The leads of a robot's moving carriage run in a cable chain beside the beam that carries the axis. This part bears the chain's lower run. Lengths are from the first post, toward the rear.

- Posts: three, standing out from the beam's edge, with M4 threads in their ends, at 0, 100 and 195 mm in one level row.
- Chain: 50 mm wide, 22 mm high. Its centre line is 30 mm outside the posts' ends and its underside 70.5 mm below their row.
- Fixed end of the chain: two 4.5 mm holes, 15 mm to either side of the centre line, at 18 mm.
- With the carriage fully back, the lower run lies from about 0 to 280 mm.
- Load: about 1 kg per metre of chain with leads, always rolling on and off.
- Sharp edges would cut the leads.
- 100 a year.

The chain needs a floor, two sides and something to hang from; one folded sheet gives all three. It is 1.5 mm stainless steel, laser-cut, folded and brushed free of burrs. The load is only a few newtons, and 304 needs no paint for the chain to wear off.

The tray is 295 mm long, from 12 mm before the first post, so the whole lower run lies on it. Inside it is 57 mm wide, 3.5 mm more than the chain on each side. The chain's bend passes the screw heads at the middle and rear posts, so the post screws must have button heads: these are 2.2 mm high and leave 1.3 mm beside the chain, where 4 mm cap heads would hit it.

The outer wall is 30 mm high, enough to keep a 22 mm chain in. The inner wall rises to 79 mm and is the hanger: three holes at 72 mm height meet the posts, so no separate bracket is needed. Two holes in the floor take the screws of the chain's fixed end.

CAD program (OpenSCAD, mm):

```openscad
/*
X chain tray. It hangs by its tall wall on three posts in the beam's edge.

x runs to the rear from the tray's front end, 12 mm before the first post; y runs outward from the chain's centre line, so the tall wall is at -y; z runs up from the floor's underside.
*/

$fn = 96;
eps = 0.01;

CLEAR_4 = 4.5;
TABLE_Z = 750;
BEND_R = 1.5;
PED_PLATE = [110, 120, 10];
COLUMN_H = 196;
BEAM_T = 12;
BEAM_Z = TABLE_Z + COLUMN_H + 2 * PED_PLATE[2];
CHAIN_PITCH = 40;
CHAIN_ACROSS = 15;
TRAY_H = 30;
TRAY_T = 1.5;
X_TRAY_Y = [648, 943];
X_TRAY_Z = 900;
X_TRAY_W = 60;
X_TRAY_SCREW_Y = [660, 760, 855];
X_CHAIN_FLOOR_Y = 658;

start = X_TRAY_Y[0];
row = BEAM_Z + BEAM_T / 2 - X_TRAY_Z;

module bore(d, depth) {
    translate([0, 0, -eps])
        cylinder(d = d, h = depth + 2 * eps);
}

// A channel's outline, with its lower corners rounded about the bend axes.
module trough(flat, r, top) {
    bend_z = TRAY_T + BEND_R;
    hull() {
        for (y = [-flat, flat])
            translate([y, bend_z])
                circle(r);
        translate([-flat - r, bend_z])
            square([2 * (flat + r), top - bend_z]);
    }
}

module tray(length, width, right_wall) {
    flat = width / 2 - TRAY_T - BEND_R;
    rotate([90, 0, 90])
        linear_extrude(length)
            difference() {
                trough(flat, BEND_R + TRAY_T, right_wall);
                trough(flat, BEND_R, right_wall + eps);
                // The left wall is lower
                translate([0, TRAY_H])
                    square([width, right_wall]);
            }
}

difference() {
    tray(X_TRAY_Y[1] - start, X_TRAY_W, row + 7);

    // Post screws in the tall wall
    for (y = X_TRAY_SCREW_Y)
        translate([y - start, -X_TRAY_W / 2, row])
            rotate([-90, 0, 0])
                bore(CLEAR_4, TRAY_T);

    // Chain screws in the floor
    for (side = [-1, 1])
        translate([X_CHAIN_FLOOR_Y + CHAIN_PITCH / 2 - start, side * CHAIN_ACROSS, 0])
            bore(CLEAR_4, TRAY_T);
}
```
